When a robot's first axis overruns, a part hanging under the turning casting must strike a padded block on the base and pass up to 45 kN sideways without yielding, since the block is meant to give way first. It is held in a boss 44 mm across, whose lower face is the datum, by a 28 H7 bore 20 mm deep and an M24 x 1.5 thread 24 mm deep above it. The block's pad is 40 mm wide and lies 3 to 23 mm below the datum, the heads of the block's screws, which the part passes over, are 69 mm down and the nearest casting 81, and 60 are needed each year for a dusty, wet place.

The pad's middle is 13 mm below the boss, so 45 kN bends the pin by 45,000 x 0.013 = 585 N m. At the boss's face the pin is 27.96 mm thick, which gives 585,000 / 2,146 = 273 MPa. Tempered 42CrMo4 bears that well, and the pin is round, so it is turned from bar.

A 19 mm long pilot takes the side load in the bore and keeps it off the thread. The thread clamps the collar to the boss, and a 3 mm relief lets it run out before the pilot.

The collar is 39 mm across and 23 mm high. It covers the whole height of the pad, and its upper face seats on the boss. Two flats, 36 mm apart, let a spanner draw it up to 300 N m with thread lock. Below the collar the pin goes on for 44 mm at 32 mm diameter, and ends 2 mm above the heads of the block's screws. The outside is painted.

CAD program (CadQuery, mm):

```python
"""Stop pin. Its lower end is at z = 0 and its thread points up; the boss's lower face lies at z = 67."""

import cadquery as cq

EDGE = 0.3
PLAY = 0.04

STOP_SEAT_D = 28
STOP_THREAD_D = 24  # M24 x 1.5; the pin is drawn up to 300 N m with thread lock
STOP_PIN = ((32, 44), (39, 67), (STOP_SEAT_D - PLAY, 86), (STOP_THREAD_D, 108))  # its collar meets the stop block's pad, close under the boss
STOP_PIN_CONE = 1
STOP_RELIEF_D, STOP_RELIEF_WIDTH = 21.7, 3

(shank_d, shank_z), (collar_d, collar_z), (pilot_d, pilot_z), (thread_d, thread_z) = STOP_PIN

piece = (
    cq.Workplane("XZ")
    .polyline([
        (0, 0),
        (shank_d / 2 - EDGE, 0),
        (shank_d / 2, EDGE),
        (shank_d / 2, shank_z),
        (collar_d / 2 - EDGE, shank_z),
        (collar_d / 2, shank_z + EDGE),
        (collar_d / 2, collar_z - EDGE),
        (collar_d / 2 - EDGE, collar_z),
        (pilot_d / 2, collar_z),
        (pilot_d / 2, pilot_z - EDGE),
        (pilot_d / 2 - EDGE, pilot_z),
        # thread relief
        (STOP_RELIEF_D / 2, pilot_z),
        (STOP_RELIEF_D / 2, pilot_z + STOP_RELIEF_WIDTH),
        (thread_d / 2, pilot_z + STOP_RELIEF_WIDTH),
        (thread_d / 2, thread_z - STOP_PIN_CONE),
        (thread_d / 2 - STOP_PIN_CONE, thread_z),
        (0, thread_z),
    ])
    .close()
    .revolve(360, (0, 0), (0, 1))
)

# spanner flats
for side in (1, -1):
    piece = piece.cut(cq.Workplane("XY").box(5, 30, 40).translate((side * (18 + 5 / 2), 0, 55)))

result = piece
```
